Design the cover of a robot's rear service hatch. Depot staff remove it for every battery change, and hirers will knock it.

Measure from the middle of its lower edge, x to the right as seen from outside, z up. The opening in the plastic body is 379 × 258 mm with 13.5 mm corners. Behind it, 7 mm inside the body's outer face, lies a frame that offers a 15 mm wide bed for a foam gasket. The gasket is fitted at 4 mm, set by spacers 8 mm across round the screws, and pushes back with about 0.03 N/mm². Threaded M4 inserts sit at x 0 and ±115, z 6 and 249, and at x ±182, z 81 and 197. The plastic, HDPE, moves with heat: allow for 40 K either way.

A plastic finger pull is bonded behind the sheet; its mouth, 52 × 29, meets a cut-out of the same size, centred on z 182. A rating plate takes 3 mm rivets at x 69 and 161, z 29 and 89. Water must run out of the gap at the bottom. 100 a year.

With 7 mm of depth and 4 for the gasket, 3 mm remain for the panel if it is to end flush with the body. A flush panel has no edge to catch on. I cut it from 5052 sheet by laser, 376 × 255, which leaves a gap of 1.5 mm all round; its edges are broken on the router, since hands hold it.

The sheet must press the foam evenly between screws. The longest straight run is 116 mm, with 14 mm of foam pushing 0.42 N/mm. Even a 20 mm strip of the sheet, free to tilt at its ends, bends by only 0.3 mm, against 2 mm of squeeze. Round the corners the run is longer; there the seal is to be tested.

Round screw holes of 5.5 mm would give an M4 screw 0.75 mm each way when the plastic moves. That is too little: HDPE grows by about 0.16 mm per metre and kelvin more than aluminium, so 40 K move the farthest screws, 195 mm from the panel's middle, by 1.25 mm. So all ten holes are slots of 5.5 × 7 mm that point at its middle; they give 1.5 mm each way, and still 1.42 mm with 0.08 mm of powder on their walls. Two notches in the lower edge, at x ±81, widen the gap so that water drains. White powder coating finishes it. The four rivet holes are plugged meanwhile, since 0.08 mm of powder on their walls would shut them from 3.1 to 2.94 mm.

CAD program (CadQuery, mm):

```python
"""Rear panel, drawn where it sits on the robot: the middle of its lower edge is at x 0, z 203; its outer face is at y -500, and +y points into the body."""

import math
import cadquery as cq


def grid(us, vs):
    return [(u, v) for u in us for v in vs]


def both(u):
    return (-u, u)


REAR_Y = -500
PANEL_T = 3
PANEL_SLOT = (7, 5.5)  # an M4 screw has 1.5 each way along it; 40 K move the farthest screws by 1.25
REAR_PANEL = ((-188, 188), (203, 458))
PANEL_MID = sum(REAR_PANEL[1]) / 2
PANEL_R = 12
REAR_SCREWS = grid((-115, 0, 115), (209, 452)) + grid(both(182), (284, 400))
PULL = (52, 29)
PULL_Z = 385
DRAIN_X = 81
PLATE_AT = (115, 262)
PLATE_RIVETS = grid((PLATE_AT[0] - 46, PLATE_AT[0] + 46), (PLATE_AT[1] - 30, PLATE_AT[1] + 30))


def sheet():
    """A workplane on the panel's inner face, with x and z as its axes; it extrudes towards the outer face."""
    return cq.Workplane("XZ", origin=(0, REAR_Y + PANEL_T, 0))


(x0, x1), (z0, z1) = REAR_PANEL
panel = sheet().center(0, PANEL_MID).rect(x1 - x0, z1 - z0).extrude(PANEL_T).edges("|Y").fillet(PANEL_R)
pull = sheet().center(0, PULL_Z).rect(*PULL).extrude(PANEL_T).edges("|Y").fillet(2)

# the slots point at the panel's middle, so that it stays centred as the body grows and shrinks
slots = sheet()
for x, z in REAR_SCREWS:
    slots = slots.moveTo(x, z).slot2D(*PANEL_SLOT, math.degrees(math.atan2(z - PANEL_MID, x)))
slots = slots.extrude(PANEL_T)

rivets = sheet().pushPoints(PLATE_RIVETS).circle(3.1 / 2).extrude(PANEL_T)
drains = sheet().pushPoints(grid(both(DRAIN_X), (z0 + 1,))).circle(10 / 2).extrude(PANEL_T)

result = panel.cut(pull).cut(slots).cut(rivets).cut(drains)
```
